- Outer track for one jaw of a gripper, which must run without play.
- Axes from the housing's rear face and mid-plane: x along the travel, y forward, z outward (mm).
- Rollers: crossed, 4.5 dia, on the line y 75, z 18.25. If their cage has crept they reach |x| 46.5.
- Jaw: its face is at z 17.75 and moves along x.
- Housing: seat at y 69, lip at z 30 with M4 adjusting screws at x −32, 0 and 32, all on y 75. The seat has four tapped M4 holes, at x ±14 and ±42 on z 25.5, and the housing's front face is at y 81. The channel is open at both ends.
- The jaw pushes the rail outward with about 1.2 kN; worst roller about 1.5 kN.
- It goes in last, sideways over rollers already in place.
- 800 a year, two in each gripper.

Play is removed by moving this rail, so it must slide on its seat and then be locked. Its back is at z 29.5, which leaves 0.5 mm to the lip. The adjusting screws push directly behind the roller groove, so they don't tip the rail. Four M4 screws then clamp it from the front, through 4.5 mm holes that allow the adjustment.

The rail is 100 mm long, so a crept cage can't run a roller off its end. Over the last 3 mm at each end the vee groove flares by 0.5 mm. Without this lead-in the sharp end would catch on the rollers as the rail slides on.

The section is 12 × 10.75 mm, with the screw row at z 25.5, behind the groove. Rollers would dent soft steel, so it is 100Cr6, milled, hardened to 60 HRC and ground on seat, back and groove.

CAD program (CadQuery, mm):

```python
"""Rail. The upper outer rail; the lower one is the same piece turned over. Y points rearward here, so the brief's y 75 is Y -75."""

import math
import cadquery as cq

EDGE = 0.4  # broken long edges
HEAD_L = 81
SEAT_Y = -69
GUIDE_Y = -75
OUTER_Z = 18.25
GUIDE_GAP = 1
ROLLER_D = 4.5
ROLLER_PLAY = 0.02  # as drawn; the preload screws take it up
VEE = (ROLLER_D + ROLLER_PLAY) / math.sqrt(2)  # from the rollers' line to a groove's apex
VEE_RELIEF_W, VEE_RELIEF = 1, 0.3
VEE_LEAD, VEE_LEAD_L = 0.5, 3  # an outer rail's groove flares at both ends, to slide on over its rollers
RAIL_L, RAIL_H, RAIL_BACK = 100, HEAD_L + SEAT_Y, 29.5  # longer than the rollers can ever run
RAIL_FACE = OUTER_Z + GUIDE_GAP / 2
RAIL_HOLE = 4.5
RAIL_SCREW_X = (-42, -14, 14, 42)
RAIL_SCREW_Z = 25.5


def vee_outline(line, way):
    """A roller groove as (y, z), anticlockwise: from the rollers' line at that height, cut upward (1) or downward (-1)."""
    half = [(VEE, 0), (VEE_RELIEF_W / 2, VEE - VEE_RELIEF_W / 2), (VEE_RELIEF_W / 2, VEE + VEE_RELIEF)]
    return [(GUIDE_Y + u, line + way * v) for u, v in half + [(-u, v) for u, v in half[::-1]]][::way]


def flare_outline(depth):
    """A plain vee of that depth as (y, z), from the rollers' line upward."""
    return [(GUIDE_Y - depth, OUTER_Z), (GUIDE_Y + depth, OUTER_Z), (GUIDE_Y, OUTER_Z + depth)]


groove = cq.Workplane("YZ").polyline(vee_outline(OUTER_Z, 1)).close().extrude(RAIL_L / 2, both=True)
flare = (
    cq.Workplane("YZ")
    .workplane(offset=RAIL_L / 2 - 2 * VEE_LEAD_L)
    .polyline(flare_outline(VEE - VEE_LEAD))
    .close()
    .workplane(offset=2 * VEE_LEAD_L)
    .polyline(flare_outline(VEE + VEE_LEAD))
    .close()
    .loft()
)

rail = (
    cq.Workplane("XY", origin=(0, -HEAD_L, RAIL_FACE))
    .box(RAIL_L, RAIL_H, RAIL_BACK - RAIL_FACE, centered=(True, False, False))
    .edges("|X")
    .chamfer(EDGE)
    .cut(groove)
    .cut(flare)
    .cut(flare.mirror("YZ"))
    .copyWorkplane(cq.Workplane("XZ", origin=(0, -HEAD_L, RAIL_SCREW_Z)))
    .pushPoints([(x, 0) for x in RAIL_SCREW_X])
    .hole(RAIL_HOLE)
)

result = rail
```
